Datum: the pivot axis of a grab's jaw.
- Two of these carry each of the jaw's two pivot pins, one on each side of an upright in the grab's frame.
- Upright: hollow section with 5 mm walls, 150 mm wide and 200 mm front to back. Its front face is 204 mm behind the axis.
- Free height on the upright: from 314 mm below the axis, where a beam starts, to 1,060 mm above, where a cylinder bracket ends.
- A pin boss, 112 mm outside, goes through this part and is welded in; bosses are bored in line afterwards.
- The jaw's hub turns between the pair, so the 150 mm between them must stay clear.
- Load: 110 kN on the pin when a log jams, in changing directions; half of it here.
- Under water, with silt. 48 a year.

The upright's walls are only 5 mm thick, so pulling on its front face would dish it. The bracket therefore lies flat on the upright's side, laps it by 60 mm and passes its load on within the plane of that wall.

It is a triangle, laser-cut from 8 mm S355. Its root is 1,080 mm tall, from 234 mm below the axis to 846 above, and fits between beam and cylinder bracket. A jam that pulls up or down puts 55 kN × 204 mm = 11.2 kN m on that root. The plate sees 11.2 × 10⁶ / (8 × 1,080² / 6) = 7 MPa there. A forward pull is worse, since the root's middle lies 306 mm above the axis: 55 kN × 306 mm = 16.8 kN m bends the root with 11 MPa, and the pull itself adds 55,000 / (8 × 1,080) = 6 MPa. That makes 17 MPa, or 19 MPa on the worst slant, which is still little for S355, and the long weld spares the thin wall.

The nose is the tight place. An 88 mm radius round the 112.4 mm hole leaves 31.8 mm a side: 55,000 / (2 × 31.8 × 8) = 108 MPa, before the boss helps.

The hole only has to admit the boss for welding, since boring in line afterwards gives the true axis. Epoxy covers the finished frame.

The model, in CadQuery:

```python
"""Pivot bracket. x points forward, to the jaw, and y up; the pivot axis is at PIVOT, not at the origin."""

import math
import cadquery as cq


def along(point, angle, distance):
    """The point that lies a distance from another, at an angle from +x."""
    return (point[0] + distance * math.cos(math.radians(angle)), point[1] + distance * math.sin(math.radians(angle)))


def heading(a, b):
    return math.degrees(math.atan2(b[1] - a[1], b[0] - a[0]))


def nose(before, centre, radius, after):
    """The corner that, once rounded, leads an outline clockwise round a pin."""
    come = heading(before, centre) + math.degrees(math.asin(radius / math.dist(before, centre)))
    leave = heading(centre, after) - math.degrees(math.asin(radius / math.dist(after, centre)))
    half = (come - leave) % 360 / 2
    return along(centre, come + 90 - half, radius / math.cos(math.radians(half)))


WELD_PLAY = 0.4  # of a cut hole round what is welded into it
FRONT = 105
PIVOT = (309, -1816)
PIVOT_NOSE_R = 88
PIVOT_BRACKET_T = 8
PIVOT_BRACKET_TOP = -970
PIVOT_BRACKET_LOW = -2050
LAP = 60
PIVOT_D = 80
PIVOT_BOSS = dict(outside=[(112, 22), (150, 24)], bore=[(PIVOT_D, 46)], edge=1.5)  # bosses and hubs are bored in line after welding


top, low = (FRONT, PIVOT_BRACKET_TOP), (FRONT, PIVOT_BRACKET_LOW)
result = (
    cq.Workplane("XY")
    .polyline([(FRONT - LAP, top[1]), top, nose(top, PIVOT, PIVOT_NOSE_R, low), low, (FRONT - LAP, low[1])])
    .close()
    .extrude(PIVOT_BRACKET_T)
    .edges("|Z")
    .edges(">X")
    .fillet(PIVOT_NOSE_R)
    .faces(">Z")
    .workplane(origin=(*PIVOT, PIVOT_BRACKET_T))
    .hole(PIVOT_BOSS["outside"][0][0] + WELD_PLAY)
)
```
